When a vacuum circuit breaker closes, a cam pushes two links, and this single arm turns their push into torque on the main shaft. The shaft is a hexagon 24 mm across flats, and the links hold a 10 mm pin 50 mm from its axis, 70° anticlockwise from one corner; they straddle the arm with 10.4 mm between them, and spacers of 34 mm outside diameter clamp the arm's hub from both sides. The torque peaks at an estimated 200 N m, still to be tested, which at the links' shortest lever of 40 mm is 5,000 N on the pin; the arm must bear that for 10,000 closings in a dry indoor cubicle, and 1,000 are needed a year.

All the closing torque passes through this one plate, so I made it as thick as the links allow: 10 mm, with 0.2 mm of play on each side. The pin then presses on its hole with 5,000 N / (10 × 10 mm), or 50 MPa. Across the hub, 200 N m on 2,360 mm³ gives about 85 MPa, which C45 bears without heat treatment.

The outline is laser-cut from plate ground to 10 mm on both faces; as rolled, the plate can be more than 0.4 mm too thick, and the arm would bind between the links. A broached hexagon, 24.05 mm across flats, carries the torque without a key and sets the arm's angle on the shaft. The pin's hole is reamed to 10 mm.

The hub's 42 mm diameter gives the 34 mm spacers a full seat and leaves 7 mm outside the hexagon's corners. From there the arm tapers to an eye of 10 mm radius, since the bending moment falls toward the pin. The arm is tumbled to take off the burrs, then blackened.

The model, in build123d:

```python
"""Drive arm."""

from math import acos, atan2, cos, degrees, radians, sin
from build123d import *

CUT = Mode.SUBTRACT
ORIGIN = Vector(0, 0)


def polar(r, angle, centre=ORIGIN):
    return centre + Vector(r * cos(radians(angle)), r * sin(radians(angle)))


def heading(p, q):
    return degrees(atan2(q.Y - p.Y, q.X - p.X))


MAIN_AF = 24
PIN_D = 10
RUN = 0.05
DRIVE_ARM, DRIVE_LEAD = 50, 70
CAM_T = 10


def web(p, r, q, s):
    """A lever's outline: an eye of radius r at p, one of s at q, and the tangents between them."""
    p, q = Vector(p), Vector(q)
    way, spread = heading(p, q), degrees(acos((r - s) / (q - p).length))
    with BuildSketch(mode=Mode.PRIVATE) as outline:
        with BuildLine():
            ThreePointArc(polar(r, way + spread, p), polar(r, way + 180, p), polar(r, way - spread, p))
            Line(polar(r, way - spread, p), polar(s, way - spread, q))
            ThreePointArc(polar(s, way - spread, q), polar(s, way, q), polar(s, way + spread, q))
            Line(polar(s, way + spread, q), polar(r, way + spread, p))
        make_face()
    return outline.sketch


def holes(d, *places):
    """Round holes in the sketch at hand."""
    with Locations(*places):
        Circle(d / 2, mode=CUT)


def hex_hole(flats, angle=0, relief=0):
    """relief: the radius that rounds out its corners in a piece that is quenched."""
    hexagon = RegularPolygon((flats + RUN) / 2, 6, major_radius=False, rotation=angle, mode=CUT)
    if relief:
        holes(2 * relief, *[polar(hexagon.radius - 0.9 * relief, angle + 60 * k) for k in range(6)])


def main_lever(t, *arms):
    """Arms of (length, lead, pin) on a hub that fits the main shaft."""
    with BuildPart() as lever:
        with BuildSketch():
            for length, lead, pin in arms:
                add(web(ORIGIN, 21, polar(length, lead), pin / 2 + 5))
            for length, lead, pin in arms:
                holes(pin, polar(length, lead))
            hex_hole(MAIN_AF)
        extrude(amount=t)
    return lever.part


result = main_lever(CAM_T, (DRIVE_ARM, DRIVE_LEAD, PIN_D))
```
